Design the cross wall at the front of a rescue drone's cabin. It joins the side frames, floor, nose panel and landing gear. Heights are from the arms' plane, widths from the centreline.

- Battery bays: end flanges on lines 312 mm out (heights -110 to -440) and at height -523 (375 to 545 out).
- Cabin floor: top at -785; end flange on the line -800, up to 250 out.
- Landing gear: a clamp on the front face at ±360, with M8 screws at -810 and -832. Each pushes up with 4.7 kN at a 2.5 g touchdown, 49 mm ahead of the wall. An angle post behind, on the same line up to -553, takes the moment.
- Two rubber litter stops, M5, at ±180, height -740.
- Nose clips at heights -235 and -620, reaching 46 mm in from the skin.
- Skin's inside: 600 mm out at height -289, leaning in 3° above and below.
- Arms: 100 mm tubes, centred on height 0, cross above the wall.
- Leads from the nose pass over the wall's top edge. Hands must pass between cabin and nose.
- 10 a year, outdoors.

Every neighbour brings its own flange, so this wall can stay flat: one laser-cut sheet of 6061-T6, painted, with all its holes cut in the same pass. Nothing is left to bend or drill.

The gear loads the sheet hardest. Each clamp's 4.7 kN goes through two M8 screws, so a 3 mm sheet sees a bearing stress of 2,340 / (8 x 3) = 98 MPa under each, even if the post takes no share. The sheet can't do without the post, though: the moment is 4,680 x 49 = 229,000 N mm, and a strip of bare sheet 200 mm wide would see 229,000 / (200 x 3² / 6) = 760 MPa, where 6061-T6 yields at about 275.

The outline is 1,196 mm wide at height -289 and follows the skin's lean, at least 2 mm inside it. Its top edge, at -60, passes 10 mm under the arms. The middle is open, 596 mm wide and 550 high, for hands. Its sill stops at -680, 105 mm above the floor, because the litter stops need a wall behind them at -740. The rivets at 312 mm still have 11 mm of metal to the opening's edge.

Two 130 mm holes below the bays save 0.2 kg.

The part in CadQuery (millimetres):

```python
"""Front bulkhead. x is the width from the centreline, y the height from the arms' plane, and z points to the nose."""

import math
import cadquery as cq

SKIN_T = 4.5
SEAM_X = 943
HALF_WIDTH, WAIST, FLANK_LEAN = 605, -289, 3
FRONT_ROW = (SEAM_X, HALF_WIDTH, 215, -35, WAIST, -800, -975, 0.65, 0.9)
NOSE_ROWS = [FRONT_ROW, (1100, 598, 165, -90, -310, -795, -966, 0.65, 0.9), (1400, 440, -100, -320, -410, -620, -885, 0.55, 0.62),
             (1600, 200, -300, -370, -390, -420, -500, 0.55, 0.55), (1605, 20, -375, -393, -395, -397, -415, 0.55, 0.55)]
GASKET_GAP = 2.6
CLIP_Z = (-235, -620)
CLIP_X = 20
CLIP_ANGLE = 6
CLIP_RIVETS = (-18, -36)
SHEET_T = 2
BULKHEAD_T = 3
BAY_WALL = 325
BAY_FLOOR = -508
BAY_WALL_RIVETS, BAY_FLOOR_RIVETS, RIVET_INSET = (-110, -220, -330, -440), (375, 460, 545), 13
RIVET_HOLE_D = 5.1
TUB_FLOOR = -785
TUB_END_RIVETS = (-250, -85, 85, 250)
BULKHEAD = [(586, -60), (598, WAIST), (586, -520), (568, -810), (480, -905)]
CABIN_HALF, CABIN_TOP, FRONT_SILL = 298, -130, -680
BOW_Z = -870
CLAMP_Y = 360
CLAMP_WALL_Z = (38, 60)
POST_RIVETS = [-553 - 34 * k for k in range(7)]
BUFFER_Y = 180
BUFFER_Z = -740
CLEAR = {5: 5.5, 8: 9}
SIDES = (-1, 1)


def sin(degrees):
    return math.sin(math.radians(degrees))


def cos(degrees):
    return math.cos(math.radians(degrees))


def tan(degrees):
    return math.tan(math.radians(degrees))


TUB_END_Z = TUB_FLOOR - SHEET_T - RIVET_INSET
BAY_END_RIVETS = [(BAY_WALL - RIVET_INSET, z) for z in BAY_WALL_RIVETS] + [(y, BAY_FLOOR - SHEET_T - RIVET_INSET) for y in BAY_FLOOR_RIVETS]
LIP_DEPTH = SKIN_T + GASKET_GAP


def mirrored(half):
    """An outline from its right half."""
    return [*half, *((-x, y) for x, y in half[::-1])]


def blend(rows, t):
    """The point at t on the Bezier curve that has these rows as its poles."""
    while len(rows) > 1:
        rows = [[p + (q - p) * t for p, q in zip(a, b)] for a, b in zip(rows, rows[1:])]
    return rows[0]


def hull_section(row, count=36):
    """Evenly spaced points round a hull frame: domed roof, flat leaning flanks, rounded chines."""
    x, half, crown, shoulder, waist, chine, keel, full_roof, full_belly = row

    def quarter(start, end, full):
        y, rise = half - tan(FLANK_LEAN) * abs(start - waist), full * (end - start)
        poles = [(x, y, start), (x, y - tan(FLANK_LEAN) * abs(rise), start + rise), (x, 0.95 * full * y, end), (x, 0, end)]
        return [blend(poles, k / 60) for k in range(61)]

    side = [*quarter(shoulder, crown, full_roof)[::-1], (x, half, waist), *quarter(chine, keel, full_belly)]
    run = [0]
    for a, b in zip(side, side[1:]):
        run.append(run[-1] + math.dist(a, b))
    left = []
    for k in range(1, count):
        s = run[-1] * k / count
        i = sum(r <= s for r in run) - 1
        left.append(cq.Vector(*blend(side[i:i + 2], (s - run[i]) / (run[i + 1] - run[i]))))
    ring = [cq.Vector(*side[0]), *left, cq.Vector(*side[-1]), *(cq.Vector(p.x, -p.y, p.z) for p in left[::-1])]
    return ring[count // 2:] + ring[:count // 2]


def nose_body(start=-0.04, end=1, steps=18):
    """A smooth solid with the nose's rows as its poles."""
    wires = []
    for k in range(steps + 1):
        points = hull_section(blend(NOSE_ROWS, start + (end - start) * k / steps))
        spline = cq.Edge.makeSpline(points, periodic=True, parameters=list(range(len(points) + 1)))
        wires.append(cq.Wire.assembleEdges([spline]))
    return cq.Solid.makeLoft(wires)


def clip_rivets():
    """The rivets of the clips that carry the nose: on the bulkhead's face, under the skin."""
    hull, points = nose_body(), []
    for z in CLIP_Z:
        x = SEAM_X + CLIP_X
        inside = cq.Edge.makeLine(cq.Vector(x, 900, z), cq.Vector(x, 0, z)).intersect(hull)
        skin = max(v.Center().y for v in inside.Vertices())
        lean = math.copysign(sin(FLANK_LEAN), z - WAIST)
        for rivet in CLIP_RIVETS:
            depth = CLIP_X * tan(CLIP_ANGLE) - LIP_DEPTH + rivet
            points += [(side * (skin + depth * cos(FLANK_LEAN)), z + depth * lean) for side in SIDES]
    return points


cabin = (
    cq.Workplane("XY", origin=(0, (FRONT_SILL + CABIN_TOP) / 2, 0))
    .rect(2 * CABIN_HALF, CABIN_TOP - FRONT_SILL)
    .extrude(BULKHEAD_T)
    .edges("|Z")
    .fillet(10)
)

bulkhead = (
    cq.Workplane("XY")
    .polyline(mirrored(BULKHEAD[::-1]))
    .close()
    .extrude(BULKHEAD_T)
    .edges("|Z")
    .filter(lambda e: not BULKHEAD[2][1] - 1 < e.Center().y < BULKHEAD[0][1] - 1)
    .fillet(8)
    .cut(cabin)
)

bulkhead = (
    bulkhead.faces(">Z")
    .workplane(origin=(0, 0, 0))
    .pushPoints([(side * 455, -680) for side in SIDES])
    .hole(130)
    .pushPoints([(side * y, z) for side in SIDES for y, z in BAY_END_RIVETS] + [(y, TUB_END_Z) for y in TUB_END_RIVETS])
    .hole(RIVET_HOLE_D)
    .pushPoints(clip_rivets())
    .hole(RIVET_HOLE_D)
    .pushPoints([(side * CLAMP_Y, BOW_Z + z) for side in SIDES for z in CLAMP_WALL_Z])
    .hole(CLEAR[8])
    .pushPoints([(side * CLAMP_Y, z) for side in SIDES for z in POST_RIVETS])
    .hole(RIVET_HOLE_D)
    .pushPoints([(side * BUFFER_Y, BUFFER_Z) for side in SIDES])
    .hole(CLEAR[5])
)

result = bulkhead
```
